- Threaded outlet under the tank of a spraying drone. A cap with strainer and hose fittings screws onto it.
- Datum: the flat face of a round boss on the tank's underside. The tank is blown HDPE. The boss is 70 mm across, flat out to 56 mm, with a 46 mm opening.
- Cap: internal thread 60 x 3 mm. Its skirt reaches 17 mm up from this part's lower end.
- The strainer is 44 mm across where it goes in. Its rubber rim, 56 mm outside, seals on the lower end.
- Pressure: under half a metre of liquid. The cap is opened daily by hand.
- Pesticides and fertiliser, with no leak allowed at the tank.
- 10,000 a year.

A leak-free joint to an HDPE tank is best made by welding, and that calls for the same plastic. So the neck is a ring of HDPE pipe, turned, threaded and welded to the boss. At 10,000 a year this avoids a mould with slides for the outside thread.

The bore is 46 mm, like the tank's opening, and passes the 44 mm strainer. With 60 mm outside the wall is 7 mm. The 3 mm thread takes under 2 mm of it, so about 5 mm stays behind the roots for daily tightening. On the boss the ring meets the flat from 46 to 56 mm, a weld 5 mm wide.

Once welded it must stand 19 mm long, so that the cap's skirt stops 2 mm short of the tank and the rubber takes the tightening. Welding melts about 1 mm off the ring and up to 1 mm off the boss, which with a ring cut to 19 mm can use up the whole 2 mm. So the ring is made 21 mm long, with the extra 2 mm at the welded end. After welding, the outer bead is trimmed to less than 2 mm high, to clear the skirt. A 1.5 mm chamfer leads the cap on and leaves a flat end out to 57 mm, enough for the 56 mm rim.

The model, in OpenSCAD:

```openscad
// Sump neck, drawn upside down: z = 0 lies on the tank's boss and Z points down.

$fn = 96;

OUTLET_D = 60;
NECK_L = 19; // once welded
WELD_STOCK = 2; // beyond z = 0, for ring and boss to melt
NECK_WALL = 7;
CHAMFER = 1.5;

d = OUTLET_D;

rotate_extrude()
    polygon([
        [d / 2 - NECK_WALL, -WELD_STOCK],
        [d / 2, -WELD_STOCK],
        [d / 2, NECK_L - CHAMFER],
        [d / 2 - CHAMFER, NECK_L],
        [d / 2 - NECK_WALL, NECK_L]
    ]);
```
